A floor robot has one start button, pressed by finger or toe, and we need 100,000 of them a year. Take the underside of the housing's deck as zero. The button comes up through a round-ended opening of 33.7 × 20.7 mm, whose collar ends 3.4 mm above zero, and then through a lid opening of 34.2 × 21.2 mm, where the lid's surface is 7.6 mm above zero. Below, centred, is a key switch whose rubber stem ends 1.3 mm under zero; it trips with 1.6 N after 1.3 mm and bottoms at 1.6 mm. Its circuit board lies 6.3 mm under zero and also carries two lamps that must light the button. It must not fall out upward, nor crush the switch when someone stands on it.

Light from below and hard presses point to polycarbonate, moulded in a translucent pale grey. The cap is hollow with a 1.6 mm roof, so the lamps shine into it.

Its top stands 7.9 mm above the deck's underside, just proud of the lid, so a finger can find it. The sides clear the opening by about 0.3 mm. A flange 1.4 mm thick laps the deck by 1.65 mm all round and keeps the button in.

A 3 mm post in the middle bears on the switch stem without play. Two feet near the ends stop 1.6 mm above the board, which is the switch's full travel. A foot's weight then goes mainly into the board and not into the switch, whose rubber stem yields as the roof sags, and a press at one end can't tip the cap far.

The part in build123d (millimetres):

```python
"""Button. Heights are from the floor; the deck's underside, zero in the brief, is at z = 62.3."""

import math
from build123d import *

THIN = 1.6
DRAFT = 0.6
PLAY = 0.25  # radius between the cap's sides and its flange
ROOT_R = 0.8
DECK_Z = 64.7
DECK_T = 2.4
BUTTON = (33.0, 20.0)
BUTTON_Z = 70.2
BUTTON_TRAVEL = 1.6
KEY_BOARD_Z = 54.4
TACT_H = 5.0
BOARD_T = 1.6


def tan(degrees):
    return math.tan(math.radians(degrees))


def both(*points):
    """Points of the right half, and their twins on the left."""
    return [(side * x, y) for x, y in points for side in (1, -1)]


DECK_UNDER = DECK_Z - DECK_T


def link(a, b, width):
    """A bar with round ends on two points."""
    with BuildSketch() as sketch:
        with Locations(((a[0] + b[0]) / 2, (a[1] + b[1]) / 2)):
            SlotCenterToCenter(math.dist(a, b), width, rotation=math.degrees(math.atan2(b[1] - a[1], b[0] - a[0])))
    return sketch.sketch


def stadium(size, grow=0.0, y=0.0):
    half = (size[0] - size[1]) / 2
    return link((-half, y), (half, y), size[1] + 2 * grow)


def pad(sketch, z0, z1, draft=DRAFT, mode=Mode.ADD):
    """Extrudes faces from z0 to z1; they narrow toward z1 by the draft."""
    faces = [face for item in (sketch if isinstance(sketch, list) else [sketch]) for face in item.faces()]
    prisms = [Solid.extrude(Pos(0, 0, z0) * face, (0, 0, z1 - z0)) for face in faces]
    if draft:
        neutral = Plane((0, 0, z0), z_dir=(0, 0, z1 - z0))
        prisms = [prism.draft([side for side in prism.faces() if abs(side.normal_at().Z) < 0.5], neutral, draft) for prism in prisms]
    return add(prisms, mode=mode)


def pocket(sketch, z0, z1, draft=DRAFT):
    return pad(sketch, z0, z1, draft, Mode.SUBTRACT)


def posts(points, d, z0, z1, draft=DRAFT, mode=Mode.ADD):
    """Round posts of diameter d at z1, widening toward z0 by the draft."""
    tip, root, height = d / 2, d / 2 + abs(z1 - z0) * tan(draft), abs(z1 - z0)
    with Locations(*((x, y, (z0 + z1) / 2) for x, y in points)):
        if not draft:
            return Cylinder(tip, height, mode=mode)
        return Cone(*((root, tip) if z1 > z0 else (tip, root)), height, mode=mode)


def inside_corners(builder, wider=2.0):
    """The sharp hollow edges between faces that are wider than a mere step."""
    sides, corners = {}, ShapeList()
    for face in builder.faces():
        if 2 * face.area / sum(edge.length for edge in face.edges()) > wider:
            for edge in face.edges():
                sides.setdefault(edge, []).append(face)
    for edge, faces in sides.items():
        if len(faces) == 2:
            first, second = (face.normal_at(edge @ 0.5) for face in faces)
            if first.cross(second).dot(edge % 0.5) < -0.85:
                corners.append(edge)
    return corners


def level(edges, *heights):
    """Those edges that lie at one of these heights."""
    return edges.filter_by(lambda edge: any(abs((edge @ 0.3).Z - z) + abs((edge @ 0.6).Z - z) < 0.001 for z in heights))


O = [(0, 0)]

flange_z, board_top = DECK_UNDER - 1.4, KEY_BOARD_Z + BOARD_T
with BuildPart() as button:
    pad(stadium(BUTTON, 0.08), DECK_UNDER, BUTTON_Z)
    fillet(button.edges().group_by(Axis.Z)[-1], 1)
    pad(stadium(BUTTON, 2), flange_z, DECK_UNDER, 0)
    pocket(stadium(BUTTON, -1.5), flange_z, BUTTON_Z - THIN)
    posts(O, 3, BUTTON_Z - THIN, board_top + TACT_H)  # bears on the switch
    fillet(level(button.edges(), BUTTON_Z - THIN), ROOT_R)
    fillet(level(inside_corners(button, 1), DECK_UNDER), PLAY)  # it stays within the gap to the deck
    posts(both((BUTTON[0] / 2 + 0.3, 0)), 2.4, flange_z, board_top + BUTTON_TRAVEL)  # stop feet

result = button.part
```
